Design the lower half of a round housing for a satellite antenna on a crop-spraying drone. It stands on a short mast in sun, rain and spray. Sixty are needed a year.

Heights are from the joint plane between the halves.
- The upper half is 112 mm across with a 1.3 mm wall, and its rim is at +0.3. Four 7 mm posts with screw holes end at 0, on a radius of 33 mm, at 20, 110, 200 and 290 degrees.
- Below, a mast socket has a flat top 52 mm across at −21, with two screw holes 16 mm either side of the axis.
- The antenna is 54 mm across and 19 mm high. It has a 20 mm foot, and its wide part starts 6 mm above the foot's underside. It must stay below the joint plane.
- A coaxial jack 7.6 mm across comes up the axis.
- The antenna must be replaceable.

Sixty bowls a year don't pay for a mould, so this is sintered PA12, in white. Bare PA12 yellows and grows brittle in sun, so the outside gets a UV-resistant white lacquer with no metal in it.

The bowl is 112 mm across to match the upper half, with a 1.3 mm wall and a broadly rounded lower edge. Its floor is at −19.7, so a 19 mm antenna ends 0.7 mm below the joint. A lip rises 2 mm above the joint plane, inside the upper half, with 0.3 mm of play all round; it centres the halves and covers the joint against spray.

Four 9.4 mm posts meet those above. Each is counterbored from below and keeps a 2 mm seat for the screw head, so the housing opens from underneath. The posts clear the antenna's rim by 1.3 mm. Two 3.2 mm holes fix the floor to the socket; their screw heads lie under the antenna's wide part. A 10 mm hole passes the jack. The antenna's foot is bonded to the floor round this hole with soft silicone, which can be cut when the antenna is replaced.

The lip stops spray, but the 0.6 mm slit between the rims isn't sealed, and the antenna's foot covers the hole in the floor, so without drains any water that gets in would stay. Two 5 mm holes therefore go through the floor on a radius of 31 mm, at 65 and 245 degrees, where they clear the socket by 2.5 mm and lie midway between posts. Surface tension can hold up a column of nearly 10 mm in a 3 mm hole; less the 1.3 mm floor, that would still reach the antenna's wide part. In a 5 mm hole the column is at most 6 mm, so less than 5 mm can stand inside, below the wide part.

The model, in build123d:

```python
"""Small dome bowl."""

import math
from collections import namedtuple
from build123d import *

Drill = namedtuple("Drill", "at along d depth tap sink", defaults=(0, None))  # tap: depth of thread, d being its size; sink: counterbore (d, depth)
Dome = namedtuple("Dome", "at d half socket_d socket_h neck")
PITCH = {2.5: 0.45, 3: 0.5, 4: 0.7, 5: 0.8, 6: 1, 8: 1.25, 10: 1, 12: 1.5, 14: 1}  # fine from M10
UP = (0, 0, 1)
DOWN = (0, 0, -1)


def polar(r, angle):
    return r * math.cos(math.radians(angle)), r * math.sin(math.radians(angle))


DOMES = {"Small": Dome((0, -402, 616), 112, 21, 52, 30, 20), "Large": Dome((50, 232, 797), 184, 34, 86, 32, 28)}
DOME_WALL = 1.3
CUT = Mode.SUBTRACT
ON_BED = (Align.CENTER, Align.CENTER, Align.MIN)


def outline(corners, plane=Plane.XY):
    """A sketch from corners (u, v) or (u, v, radius)."""
    corners = [c for c, after in zip(corners, [*corners[1:], corners[0]]) if math.dist(c[:2], after[:2]) > 1e-6]
    if sum(a[0] * b[1] - b[0] * a[1] for a, b in zip(corners, [*corners[1:], corners[0]])) < 0:
        corners.reverse()
    with BuildSketch(plane) as sketch:
        Polygon(*[c[:2] for c in corners], align=None)
        for u, v, radius in (c for c in corners if len(c) > 2 and c[2]):
            fillet(sketch.vertices().sort_by_distance((u, v, 0))[0], radius)
    return sketch.sketch


def rod(at, along, d, length, mode=Mode.ADD):
    with Locations(Plane(at, z_dir=along)):
        Cylinder(d / 2, length, align=ON_BED, mode=mode)


def drill(holes):
    """Plain, counterbored and tapped holes; a thread stands at its major diameter."""
    for hole in holes:
        rod(hole.at, hole.along, hole.d - PITCH[hole.d] if hole.tap else hole.d, hole.depth, CUT)
        if hole.tap:
            rod(hole.at, hole.along, hole.d, hole.tap, CUT)
        if hole.sink:
            rod(hole.at, hole.along, *hole.sink, CUT)


FRONT_VIEW = Plane.XZ


def dome_half(dome, way_up):
    r, edge = dome.d / 2, dome.half - 0.5
    return outline([(0, way_up * dome.half), (r, way_up * dome.half, edge - 1), (r, way_up * 0.3), (r - DOME_WALL, way_up * 0.3),
                    (r - DOME_WALL, way_up * (dome.half - DOME_WALL), edge - 1 - DOME_WALL), (0, way_up * (dome.half - DOME_WALL))], FRONT_VIEW)


def dome_screws(dome):
    return [polar(dome.d / 2 - dome.half - 2, a) for a in (20, 110, 200, 290)]


def socket_screws(dome):
    return [polar(dome.socket_d / 2 - 10, a) for a in (0, 180)]


dome = DOMES["Small"]

r = dome.d / 2
with BuildPart() as bowl:
    revolve(dome_half(dome, -1), Axis.Z)
    revolve(outline([(r - 1, -3), (r - 1, -0.3), (r - DOME_WALL - 0.3, -0.3), (r - DOME_WALL - 0.3, 2), (r - 3.2, 2), (r - 3.2, -1)], FRONT_VIEW), Axis.Z)  # lip inside the top
    for x, y in dome_screws(dome):
        rod((x, y, 0), DOWN, 9.4, dome.half - 1)
        drill([Drill((x, y, -dome.half), UP, 3.2, dome.half, 0, (6.6, dome.half - 2))])
    drill([Drill((x, y, -dome.half), UP, 3.2, 3) for x, y in socket_screws(dome)] + [Drill((0, 0, -dome.half), UP, 10, 3)])
    drill([Drill((*polar(31, a), -dome.half), UP, 5, 3) for a in (65, 245)])  # drains, outside the socket and between the posts

result = bowl.part
```
